A crane sets a chip conveyor of up to 300 kg in place with four slings at up to 45 degrees, and the two at its head pull on M10 eye bolts in a bar across the casing. The bar fits between side walls with inner faces 587 mm apart, whose edges beside it are 191 above the casing's underside; from the casing's front, the head's roof ends at 440 and a hood begins at 490, both with their tops at 191 too. If two opposite slings take everything, one eye lifts with 300 x 9.81 / 2 = 1,470 N and pulls sideways as hard, 23 above the bar. Chips pass underneath on a belt whose side walls reach to 132, and the yearly need is 200.

The roof and hood beside it are thin sheet, too thin to hold an eye bolt's thread, so the lift goes into a solid bar and from there into the side walls. It is S235 flat bar, 50 x 12, sawn to 587 and welded in flush with its neighbours.

The two M10 holes are 282 from the middle, only 11.5 from the walls. The upright pull then bends the bar with 1,470 x 11.5 = 16,900 N mm. The sideways pull acts 23 + 6 = 29 above the bar's middle and can add 1,470 x 29 = 42,600. Across a hole, 40 x 12² / 6 = 960 mm³ is left, which gives 62 MPa.

The thickness of 12 also sets the length of thread. Each hole has a 90 degree countersink, 12 across, which clears the root of the eye bolt so that its collar seats flat. The collar is 25 across and reaches 1 beyond the bar's end, over the weld to the wall, so that weld must be ground flush there. The countersink takes 1 of depth and leaves 11 of M10 thread, more than one diameter. The bar's underside is at 179, 47 above the belt's walls.

The model, in OpenSCAD:

```openscad
// Cross bar. The origin is the middle of its top, 191 above the casing's underside and 465 from the casing's front.

$fn = 96;

M10 = 10;
PLATE = 3;
SHEET = 2;
WIDTH = 597;
SIDE_Y = WIDTH / 2 - SHEET;  // outer face of a side plate
INSIDE_Y = SIDE_Y - PLATE;
BAR_W = 50;
BAR_T = 12;
LIFT_Y = 282;
LIFT_SINK = 12;
eps = 0.01;

// Through hole with a 90 degree countersink, going down from z = 0
module countersunk_hole(r, sink_r, depth) {
    rotate_extrude()
        polygon([
            [0, -depth - eps],
            [r, -depth - eps],
            [r, r - sink_r],
            [sink_r + eps, eps],
            [0, eps]
        ]);
}

difference() {
    translate([-BAR_W / 2, -INSIDE_Y, -BAR_T])
        cube([BAR_W, 2 * INSIDE_Y, BAR_T]);
    for (y = [-LIFT_Y, LIFT_Y])
        translate([0, y, 0])
            countersunk_hole(M10 / 2, LIFT_SINK / 2, BAR_T);  // for DIN 580 eye bolts
}
```
